Hirers will bang the drone's battery about, so its four upright corners need bumpers, one near the top and one at the foot of each.

The case is a metal box whose corners have a 3 mm radius. It drops into an upright cradle with 6 mm free at its sides and 4.5 mm free ahead, where it slides past two cross rods. A tongue on each side of the cradle runs in a groove down the case, whose near edge is 11 mm from the front corner and must stay clear. It must go in without aiming, and lift out without catching on those rods. The lower four reach 7 mm below the case, which then stands on them; the pack weighs about 6.2 kg. Keep each under 30 mm high.

Rain, sun and pesticide all reach it. That makes 16,000 pieces a year, all alike.

A bumper has to give, so it is rubber, and EPDM stands sun and weather. It stands water-based spray too, but the oils and solvents in some pesticide concentrates swell it, so a spill must be wiped off. Pressing it in a mould suits 16,000 small, equal pieces.

It is an angle that hugs the corner, with a 3 mm inside radius to match the case and 7.5 mm of each leg lying on a flat for glue. A leg ends 10.5 mm from the case's corner, 0.5 mm short of the groove. The tightest gap is the 4.5 mm ahead. At 3.5 mm thick the guard leaves 1 mm to slide past the rods.

It is 27 mm high. At both ends the outside slopes in by 2 mm over about 4 mm of height. The lower slope leads the pack into the cradle, and the upper one keeps it from hooking on a rod on the way out. Because both ends are alike, the same piece fits every corner, top or foot, either way up. The outside corner is rounded to 8 mm, so it glances off what it hits.

CAD program (CadQuery, mm):

```python
"""Corner guard."""

import math
import cadquery as cq

GUARD_HIGH = 27
GUARD_LEG = 14
GUARD_THICK = 3.5
GUARD_R = 8
GUARD_LEAD = 2


def tan(degrees):
    return math.tan(math.radians(degrees))


def rounded_square(side, r, inset):
    """A square with rounded corners, moved inward by inset."""
    return cq.Sketch().rect(side - 2 * inset, side - 2 * inset).vertices().fillet(r - inset)


def make_corner_guard():
    """In plan the origin is the corner of the case that it hugs, taken as sharp; z = 0 is the guard's own foot, 7 mm below the case on the lower four. Its sloping foot leads the pack into the cradle, and its sloping top catches on nothing as the pack lifts."""
    t, leg = GUARD_THICK, GUARD_THICK - GUARD_LEG
    guard = (
        cq.Workplane("XY")
        .polyline([(leg, 0), (0, 0), (0, leg), (t, leg), (t, t), (leg, t)])
        .close()
        .extrude(GUARD_HIGH)
    )
    for x, y, r in ((0, 0, 3), (t, leg, 1), (t, t, GUARD_R), (leg, t, 1)):
        guard = guard.edges(cq.selectors.NearestToPointSelector((x, y, GUARD_HIGH / 2))).fillet(r)

    side, middle = t + 40, (t - 40) / 2
    narrow = rounded_square(side, GUARD_R, GUARD_LEAD)
    wide = rounded_square(side, GUARD_R, GUARD_LEAD - GUARD_HIGH * tan(26.5))
    foot = (
        cq.Workplane("XY", origin=(middle, middle, 0))
        .placeSketch(narrow, wide.moved(cq.Location(cq.Vector(0, 0, GUARD_HIGH))))
        .loft(ruled=True)
    )
    top = foot.mirror("XY", (0, 0, GUARD_HIGH / 2))
    return guard.intersect(foot).intersect(top)


result = make_corner_guard()
```
